Design the piece that ties a drive wheel's gear unit to its pivot under an indoor service robot. Datum is the axle, x backward, z up, in mm.

- Gear unit, on the outboard face: Ø40 spigot, 3 proud, on the axle; four M6 threads on Ø56 at 45°.
- Pivot pin: Ø20, at x 150, z -31.
- Inboard face: a 30 x 30 x 2 steel tube centred on z -31, from x 32 to 166. Also the end of a steel channel, x -32 to 32, z -42 to -17, which carries the springs.
- Room: the floor is at z -75. The robot's deck is open from x -48 to 56; behind that its underside is at z -9.

The arm swings 4° down and 1.5° up. The worst load is 510 N upward at the wheel, 108 outboard of the spring. Floors are dry or mopped. We need 24 a year, for left and right.

The load twists the arm with 510 x 0.108 = 55 N m. A bare 32 x 6 strip would see 55,000 / (0.295 x 32 x 6²) = 162 MPa of shear, and mild steel yields at about 136. So the tube has to share the twist, and the arm must be welded to it along its length. An 80 x 18 slot over the tube gives a weld in the middle of the plate.

Laser-cut S235, 6 mm thick, does this and welds well. Bare, it would rust over mopped floors, so the arm is painted once it is welded. Round the axle the plate has a radius of 38, which leaves 6.7 outside the screw holes. Its lower edge runs at z -47, 5 below the channel, as a ledge for the fillet. The tail is 32 high and tops out at z -15, 6 under the deck; at full bump it rises only 2.5 there. The register is Ø40.2 and the pin hole Ø20.2. The plate is flat, so the same piece turned over serves the other side.

CAD program (build123d, mm):

```python
"""Swing arm. The origin is on the axle; X runs backward, Y up (the brief's z), Z through the plate.

Constants that end in _Y count backward from the robot's middle, those in _Z up from the floor.
"""

import math
from build123d import *

CLEAR = {3: 3.4, 4: 4.5, 5: 5.5, 6: 6.6, 8: 9}  # ISO 273 clearance holes
DECK_Z = 66
WHEEL_D = 150
AXLE_Y = -80
AXLE_Z = WHEEL_D / 2
BLOCK_RISE = 22
PIVOT_Y = 70
PIVOT_Z = DECK_Z - BLOCK_RISE
ARM_T = 6
ARM_R = 38
ARM_TAIL_R = 16
WELD_SLOT, WELD_SLOT_AT = (80, 18), 90  # in the arm, for the torque tube; behind the axle
GEARBOX_PCD = 56
REGISTER = 40.2
PIN_HOLE = 20.2


def sin(degrees):
    return math.sin(math.radians(degrees))


def cos(degrees):
    return math.cos(math.radians(degrees))


def ring(radius, angles):
    return [(radius * cos(a), radius * sin(a)) for a in angles]


def holes(points_by_diameter):
    """A sketch of round holes."""
    with BuildSketch() as circles:
        for d, points in points_by_diameter.items():
            with Locations(*points):
                Circle(d / 2)
    return circles.sketch


GEARBOX_SCREWS = ring(GEARBOX_PCD / 2, range(45, 360, 90))

pivot_at = (PIVOT_Y - AXLE_Y, PIVOT_Z - AXLE_Z)
bottom, top = pivot_at[1] - ARM_TAIL_R, pivot_at[1] + ARM_TAIL_R
drilled = holes({REGISTER: [(0, 0)], PIN_HOLE: [pivot_at], CLEAR[6]: GEARBOX_SCREWS})
with BuildPart() as arm:
    with BuildSketch() as outline:
        Polygon((-ARM_R, 0), (-ARM_R, bottom), (pivot_at[0], bottom), (pivot_at[0], top), (ARM_R, top), (ARM_R, 0), align=None)
        fillet([v for v in outline.vertices() if v.Y < 0 and v.X < pivot_at[0]], 6)
        Circle(ARM_R)
        with Locations(pivot_at):
            Circle(ARM_TAIL_R)
        with Locations((WELD_SLOT_AT, pivot_at[1])):
            SlotOverall(*WELD_SLOT, mode=Mode.SUBTRACT)
        add(drilled, mode=Mode.SUBTRACT)
    extrude(amount=ARM_T)

result = arm.part
```
